Design the piece that holds a 14 mm steel ball under the nose of a small indoor robot car. Take the mounting face as datum. It is level, looks down, and lies 19.5 mm above the floor. It has two 3.4 mm holes 40 mm apart across the car, and the ball sits midway between them.

The ball carries 2.4 N, rolls in every direction and must turn freely. It is pushed in by hand and mustn't drop out when the car is lifted. Nothing but the ball may come within 3 mm of the floor. The fixings are M3 screws with 5 mm heads and nuts 5.5 mm over flats; users may put either on this side. We make 30,000 cars a year, with one holder each.

The ball's top lies 5.5 mm below the face, so a hollow post fills that gap and ends in a spherical seat between 3.6 and 7.2 mm across. The pressure there is 2.4 N / 31 mm² = 0.08 MPa, and the steel can slide directly on nylon.

Four fingers stand round the ball with 0.1 mm of play. The front and rear ones close in past its equator by 0.35 mm and keep it. Snapping in bends a finger 12.5 mm long and 5.5 mm thick at its foot, a strain of about 1.5 x 5.5 x 0.35 / 12.5² = 1.8 %, which PA6 takes. The side fingers catch only 0.1 mm and guide, so their lips spring off the mould. One forked slide forms the other two hooks.

The fingers end 15.8 mm down, 3.7 mm above the floor. The diamond base is 50 x 25 x 2.6 mm. Its hexagon pockets, 5.6 mm over flats, take a screw head or a nut.

The part in CadQuery (millimetres):

```python
"""Caster holder: z = 0 on the mounting face, +z down towards the floor, x across the car."""

import cadquery as cq
from math import acos, asin, cos, degrees, radians, sin, sqrt, tan

SIDES = (1, -1)
DRAFT = 0.6  # mouldings, degrees
LEAN = tan(radians(DRAFT))
FRAME_H = 31
AXLE_DROP = 18
M3_CLEAR = 3.4
CASTER_PITCH = 40
TYRE_D = 65
BALL_D = 14
BASE_L, BASE_W, BASE_T = 50, 25, 2.6
BASE_END_R, BASE_SIDE_R = 6, 7
POCKET_AF, POCKET_FLOOR = 5.6, 1.2
FINGER_W, FINGER_R, FINGER_H, FINGER_ROUND = 3.9, 11.6, 15.8, 2.5
BALL_PLAY = 0.1
CATCH = 0.35  # the front and rear fingers hold the ball
SIDE_CATCH = 0.1  # the side fingers only guide the ball: no more lip strips off the core
FINGER_BLEND, FINGER_FOOT = 0.8, 1  # the blend into the base, and how much thicker the fingers are there
SEAT_D, SEAT_HOLE = 7.4, 3.6
AXLE_Z = TYRE_D / 2
DECK_Z = AXLE_Z + AXLE_DROP
FLANGE_Z = DECK_Z - FRAME_H
BALL_Z = FLANGE_Z - BALL_D / 2


def post(d, height):
    """A drafted round boss or core pin, d across at its tip and wider at its root on z = 0."""
    return cq.Workplane(obj=cq.Solid.makeCone(d / 2 + height * LEAN, d / 2, height))


def caster_base():
    """A diamond: straight sides that touch a circle at each end and one at each side."""
    end, side = BASE_L / 2 - BASE_END_R, BASE_W / 2 - BASE_SIDE_R
    span = sqrt(end ** 2 + side ** 2)
    normal = degrees(acos((BASE_SIDE_R - BASE_END_R) / span) - acos(end / span))  # of a side, from the x axis
    reach = end * cos(radians(normal)) + BASE_END_R
    x, y = reach / cos(radians(normal)), reach / sin(radians(normal))
    return (
        cq.Workplane("XY")
        .polyline([(x, 0), (0, y), (-x, 0), (0, -y)])
        .close()
        .extrude(BASE_T)
        .edges("|Z").edges("<X or >X").fillet(BASE_END_R)
        .edges("|Z").edges("<Y or >Y").fillet(BASE_SIDE_R)
    )


def finger_profile(catch):
    """A finger, seen from the side, whose lip closes in past the ball's equator to catch less than its radius."""
    socket, centre = BALL_D / 2 + BALL_PLAY, BALL_Z + BALL_PLAY
    lip = BALL_D / 2 - catch
    rise = sqrt(socket ** 2 - lip ** 2)
    outer, foot = (FINGER_R - FINGER_H * LEAN, FINGER_H), (socket - FINGER_FOOT, BASE_T)
    toe = foot[0] - FINGER_BLEND
    half = asin(rise / socket) / 2
    return (
        cq.Workplane("XZ", origin=(0, FINGER_W, 0))
        .moveTo(socket, centre)
        .lineTo(*foot)
        .lineTo(toe, BASE_T)
        .lineTo(toe, 0)
        .lineTo(FINGER_R, 0)
        .lineTo(*outer)
        .lineTo(socket, FINGER_H)
        .lineTo(lip, centre + rise)
        .threePointArc((socket * cos(half), centre + socket * sin(half)), (socket, centre))
        .close()
        .extrude(2 * FINGER_W)
        .edges(cq.selectors.NearestToPointSelector((outer[0], 0, outer[1]))).fillet(FINGER_ROUND)
        .edges(cq.selectors.NearestToPointSelector((foot[0], 0, foot[1]))).fillet(FINGER_BLEND)
    )


def finger_pair(catch):
    """Two fingers on the x axis, solid with the base and blended into it."""
    flank = (FINGER_W / 2 + FINGER_H * LEAN / 2, BASE_T)
    toe = flank[0] + FINGER_BLEND
    tip = (flank[0] - FINGER_H * LEAN, BASE_T + FINGER_H)
    right = [(toe, 0), (toe, BASE_T), flank, tip]
    left = [(-y, z) for y, z in reversed(right)]
    margin = FINGER_BLEND / 2
    section = (
        cq.Workplane("YZ")
        .polyline(right + left)
        .close()
        .extrude(BASE_L / 2)
        .edges("|X")
        .edges(cq.selectors.BoxSelector(
            (0, -flank[0] - margin, BASE_T - margin),
            (BASE_L / 2, flank[0] + margin, BASE_T + margin),
        ))
        .fillet(FINGER_BLEND)
    )
    return finger_profile(catch).intersect(section).mirror("YZ", union=True)


seat = BALL_Z - BALL_D / 2 + 1
screws = [(s * CASTER_PITCH / 2, 0) for s in SIDES]
# local x runs along y, so the nut pockets have corners on y
pockets = (
    cq.Workplane(cq.Plane(origin=(0, 0, POCKET_FLOOR), xDir=(0, 1, 0), normal=(0, 0, 1)))
    .pushPoints([(0, s * CASTER_PITCH / 2) for s in SIDES])
    .polygon(6, POCKET_AF / cos(radians(30)))
    .extrude(BASE_T)
)

result = (
    caster_base()
    .faces(">Z").edges().fillet(0.6)
    .union(post(SEAT_D, seat))
    .cut(cq.Workplane("XY", origin=(0, 0, BALL_Z)).sphere(BALL_D / 2))
    .cut(post(SEAT_HOLE, seat))
    .union(finger_pair(SIDE_CATCH))
    .union(finger_pair(CATCH).rotate((0, 0, 0), (0, 0, 1), 90))
    .cut(cq.Workplane("XY").pushPoints(screws).circle(M3_CLEAR / 2 - 0.1).extrude(BASE_T))
    .cut(pockets)
)
```
